A carriage runs under a thin steel dust strip and lifts it on two rollers near each end. This axle carries both rollers across the carriage.

Requirements:
- It lies in a slot 6.1 mm wide and 97 long, with round ends and a flat floor. Two M3 threads, 7 deep, are in the floor at 10 mm either side of the middle.
- The rollers have 6.1 mm bores, are 18 long and sit 30 mm either side of the middle. Each turns in a pocket 19 mm long, where the axle has no floor under it.
- The strip presses on each roller with up to 5 N. Its underside passes 9 mm above the slot's floor and must touch nothing but the rollers.
- The axle may not turn or shift, and must come out from above.
- Dust and some grease; 600 a year.

A 6 mm ground bar fits both the slot and the roller bores as bought, so only its ends and middle need work. I take 303 stainless, which cuts easily and doesn't rust under dry rollers.

It is 90 long. The rollers end 39 mm from the middle, so 6 mm remains beyond each, and the square ends stay within the straight part of the slot.

Two M3 screws pass down through 3.2 mm holes. A flat, 30 long, is milled on top, since a screw head on a round bar would bear on a line. The flat leaves 4.5 mm of bar and ends 6 mm short of the rollers. With 1.65 mm heads the screws reach 6.15 mm above the floor, 2.85 below the strip.

Strength is no issue: 5 × 19 / 4 = 24 N mm over a pocket gives about 1 MPa. Chamfered ends help the rollers on.

The model, in FreeCAD:

```python
"""Lift axle. Along z about its middle, with the screws' flat toward +x."""

import FreeCAD as App
import Part
from FreeCAD import Vector

LEAD_IN = 0.5
SIDES = (-1, 1)
AFT = Vector(-1, 0, 0)
AXLE_D, AXLE_L, AXLE_FLAT, AXLE_FLAT_L, AXLE_SCREW_Y = 6, 90, 1.5, 30, 10


def block(x, y, z):
    """A box between three pairs of limits."""
    return Part.makeBox(x[1] - x[0], y[1] - y[0], z[1] - z[0], Vector(x[0], y[0], z[0]))


axle = Part.makeCylinder(AXLE_D / 2, AXLE_L, Vector(0, 0, -AXLE_L / 2))
axle = axle.makeChamfer(LEAD_IN, [e for e in axle.Edges if isinstance(e.Curve, Part.Circle)])
flat = block((AXLE_FLAT, AXLE_D), (-AXLE_D, AXLE_D), (-AXLE_FLAT_L / 2, AXLE_FLAT_L / 2))
axle = axle.cut(flat)
for s in SIDES:
    axle = axle.cut(Part.makeCylinder(3.2 / 2, AXLE_D, Vector(AXLE_FLAT, 0, s * AXLE_SCREW_Y), AFT))

result = axle
Part.show(result)
```
